Please close off the ends of a push bar. The bar is a 28 mm tube with a rubber grip over it, 35 mm across, and grip and tube end in the same plane. Take that plane as datum. In the tube, flush with it, sits a plug with an M6 thread on the axis, 12 mm deep. The screw is a button head M6 x 12, with a head 10.5 mm across and 3.3 high.

The cap should stop the grip creeping off and leave nothing to catch a sleeve or scrape a door frame. It gets knocked now and then as the robot is pushed about, and is handled and cleaned daily. We fit two to a machine, 400 a year.

Round, small and knocked about: I turn it from 6061 aluminium bar, finished in one chucking and parted off.

At 35 mm across it matches the grip, so it covers the rubber's end and the grip can't work its way off. It is 6 mm thick, and a 3 mm bevel runs round the outer edge, so it slides off a door frame where a square corner would dig in.

The screw's head sits in a recess 12 mm wide and 3 mm deep, which leaves only 0.3 mm of its crown proud. Below the head 3 mm of metal remain, so the 12 mm screw has 9 mm of thread in the plug and doesn't reach its bottom. The hole is 6.6 mm. Powder coating gives it a surface that stands daily cleaning.

The part in FreeCAD (millimetres):

```python
"""Bar end."""

import FreeCAD as App
import Part
from FreeCAD import Vector

CLEAR = {3: 3.4, 4: 4.5, 5: 5.5, 6: 6.6, 8: 9, 10: 10.2}  # ISO 273 clearance holes, but a closer one for M10
GRIP_D = 35
END_T = 6
END_SEAT = 3


def rod(d, z0, z1):
    return Part.makeCylinder(d / 2, abs(z1 - z0), Vector(0, 0, min(z0, z1)))


def turned(profile):
    """A body of revolution about z from (radius, z) corners."""
    points = [Vector(r, 0, z) for r, z in profile]
    face = Part.Face(Part.makePolygon(points + points[:1]))
    return face.revolve(Vector(0, 0, 0), Vector(0, 0, 1), 360)


end = turned([(0, 0), (GRIP_D / 2, 0), (GRIP_D / 2, END_T - 3), (GRIP_D / 2 - 3, END_T), (0, END_T)])
end = end.cut(rod(12, END_SEAT, END_T))
end = end.cut(rod(CLEAR[6], 0, END_T))

result = end.removeSplitter()
Part.show(result)
```
